- Closes a hand hole in the side of a robot's turret, through which fitters reach the cables.
- The hole sits in a flat milled pad, 255 mm wide and 223 mm high. The pad's upper rear corner is cut off, 90 mm along the top and 50 mm down. The pad's corners are rounded to 14 mm, and to 30 mm at both ends of the cut.
- Datum: the pad's lower front corner. The hole runs from 35 to 139 mm across and from 52 to 136 mm up, with round ends.
- The opposite side of the turret has the mirror image of this pad and hole; the same part should fit both.
- Keeps out brake grit and oil mist. No load but a knock or a boot.
- Opened a few times in the arm's life, with hand tools.
- 200 a year.

A flat plate with nothing on either face can simply be turned over, so one part serves both sides. That rules out a bent rim or countersunk holes.

I laser-cut it from 4 mm S235 to the pad's own outline, so no milled iron is left bare. Four millimetres stays flat between its screws and stands up to a boot, where thin sheet would dent and lift at the edge.

Six M6 screws go through 6.6 mm holes. Each row along a straight edge stands 16 mm in from it, outside the hand hole. Two of the screws hold the part behind the hole, where the corner is cut off.

The corners are rounded to 14 mm, and to 30 mm at both ends of the cut. There is no forming and no tapping. After cutting, the plate is tumbled to take the edge off, then painted.

CAD program (build123d, mm):

```python
"""Harness cover.

The origin is the middle of the pad's width and height, with X to the rear and Y up. The pad's lower front corner, before rounding, is at (-127.5, -111.5).
PAD_Y and PAD_Z are the pad's edges as measured from the turret's axis and from the floor.
"""

import math
from build123d import *

Z = Vector(0, 0, 1)
CLEARANCE = {3: 3.4, 4: 4.5, 5: 5.5, 6: 6.6, 8: 9, 10: 11, 12: 13.5, 16: 17.5, 20: 22}  # ISO 273
PAD_Y = (-55, 200)
PAD_Z = (392, 615)
COVER_THICK = 4


def outline(plane, corners):
    """A closed wire through corners (u, v) or (u, v, radius)."""
    points, arcs = [Vector(c[0], c[1]) for c in corners], []
    for k, corner in enumerate(corners):
        here, r = points[k], corner[2] if len(corner) > 2 else 0
        back, on = (points[k - 1] - here).normalized(), (points[(k + 1) % len(points)] - here).normalized()
        half = math.radians(back.get_angle(on)) / 2
        arcs.append([here + back * (r / math.tan(half)), here + (back + on).normalized() * (r / math.sin(half) - r), here + on * (r / math.tan(half))] if r else [here])
    arcs = [[plane.from_local_coords(p) for p in arc] for arc in arcs]
    edges = []
    for arc, following in zip(arcs, arcs[1:] + arcs[:1]):
        edges += [Edge.make_three_point_arc(*arc)] if len(arc) == 3 else []
        edges += [Edge.make_line(arc[-1], following[0])] if (arc[-1] - following[0]).length > 1e-6 else []
    return Wire(edges)


PAD_MIDDLE = (sum(PAD_Y) / 2, sum(PAD_Z) / 2)
PAD_CORNERS = [(PAD_Y[0], PAD_Z[0], 14), (PAD_Y[1], PAD_Z[0], 14), (PAD_Y[1], PAD_Z[1] - 50, 30), (PAD_Y[1] - 90, PAD_Z[1], 30), (PAD_Y[0], PAD_Z[1], 14)]
PAD_SPOTS = [(y, z) for y in (PAD_Y[0] + 16, PAD_Y[1] - 100) for z in (PAD_Z[0] + 16, PAD_Z[1] - 16)] + [(PAD_Y[1] - 16, z) for z in (PAD_Z[0] + 16, PAD_Z[1] - 62)]


def make_flat(face, thickness, holes, windows=()):
    with BuildPart() as plate:
        extrude(face, thickness, dir=Z)
        for d, spots in holes:
            with Locations(*spots):
                Cylinder(d / 2, 4 * thickness, mode=Mode.SUBTRACT)
        for window in windows:
            extrude(window, thickness, dir=Z, mode=Mode.SUBTRACT)
    return plate.part


def flat_face(corners):
    return Face(outline(Plane.XY, corners))


about_middle = lambda points: [(p[0] - PAD_MIDDLE[0], p[1] - PAD_MIDDLE[1], *p[2:]) for p in points]

result = make_flat(flat_face(about_middle(PAD_CORNERS)), COVER_THICK, [(CLEARANCE[6], about_middle(PAD_SPOTS))])
```
